This is the shut-off element of a quarter-turn air valve with a 32 mm clear bore, working at up to 10 bar. It floats between two PTFE seat rings. Their faces are cut to a 50 mm sphere about the valve's centre, and begin at a 32 mm bore. The chamber round it is 52.5 mm across.

A stem square to the flow turns it through 90 degrees with up to 15 N m. The stem ends in a tongue 8.0 mm thick and 13.9 mm wide, whose tip lies 18.3 mm from the centre. When the valve is shut, the tongue's width lies along the flow, and pressure must be free to push the element onto the downstream seat. Play and stop tolerances can leave it up to 7.4 degrees short of fully shut, and it must still seal there. The air is wet. Quantity: 5,000 a year.

Sealing 7.4 degrees short of shut is the hard demand. On a 50 mm sphere, the seat's inner edge lies 39.8 degrees from the flow axis. With a 32 mm bore and flats 38 mm apart, the spherical surface reaches to 49.5 degrees in the plane of turning when shut. That leaves 9.7 degrees of lap, enough for the play.

The flats also take off the knife edge where the bore would break through the sphere, leaving a narrow ring 0.25 mm wide.

The slot is 8.2 mm wide, 0.2 more than the tongue, and runs square to the bore. When the valve is shut it lies along the flow, so the ball can slide onto its seat. Its floor is 18 mm from the centre: 0.3 mm clear of the tongue, with 2 mm of metal left over the bore.

It is turned from free-cutting brass C360, slotted on a mill and chromed, for a hard, smooth face against PTFE.

The model, in OpenSCAD:

```openscad
// Discharge ball.

$fn = 96;

bore = 32;
ball_d = 50;  // the shut ball laps its seats by more than the drive's play and the forged stop's scatter
ball_w = 38;
slot = 8.2;
slot_floor = 18;

module ball() {
    rotate_extrude()
        intersection() {
            circle(d = ball_d);
            translate([bore / 2, -ball_w / 2])
                square([ball_d, ball_w]);
        }
}

module stem_slot() {
    translate([-ball_d / 2, -slot_floor - ball_d, -slot / 2])
        cube([ball_d, ball_d, slot]);
}

difference() {
    ball();
    stem_slot();
}
```
